Compressed air at 0.8 MPa enters a machine through the side of its hollow steel column. This part is the way through the wall, and it holds what is screwed on at both sides.

- Column: tube 194 mm outside, 8 mm wall, with a 25 mm radial hole. The part stays in it for good.
- Outside: a valve with a male G1/2 thread 10 mm long and a body 44 mm square.
- Inside: a hose fitting with a G1/2 stud 7 mm long and a 24 mm hexagon, which needs a flat face to seat on.
- The valves reach 96 mm beyond the part. Someone will pull on the hose there with 300 N.
- 150 a year, in a dusty hall.

One G1/2 thread right through the part serves both the valve and the fitting, so there is a single bore to cut. I turn it from 32 mm S355 bar, which welds to the column.

A 24.8 mm spigot locates it in the 25 mm hole. The spigot is 10 mm long and stands 2 mm inside the wall. Under the corners of the fitting's hexagon the tube's inner curve rises by only 1.1 mm, so the fitting seats on the turned end and not on the curve.

The collar outside is 24 mm long, which keeps the square valve body away from the weld. A 300 N pull then acts 120 mm from the column: 36 N m on a 32 by 21 mm ring is about 14 MPa. Small 0.5 mm chamfers break the outer edges at both ends.

The part in CadQuery (millimetres):

```python
"""Inlet socket."""

import cadquery as cq

G12 = (20.96, 1.814)
COLUMN_WALL = 8
INLET_D = 32
INLET_L = 24
INLET_SPIGOT = 25
WELD_GAP = 0.2


def make_inlet_socket():
    socket = cq.Workplane("XY").circle(INLET_D / 2).extrude(INLET_L).faces(">Z").edges().chamfer(0.5)
    spigot = (
        cq.Workplane("XY")
        .circle((INLET_SPIGOT - WELD_GAP) / 2)
        .extrude(-COLUMN_WALL - 2)
        .faces("<Z")
        .edges()
        .chamfer(0.5)
    )
    bore = cq.Workplane("XY", origin=(0, 0, -COLUMN_WALL - 2)).circle(G12[0] / 2).extrude(INLET_L + COLUMN_WALL + 2)  # G1/2
    return socket.union(spigot).cut(bore)


result = make_inlet_socket()
```
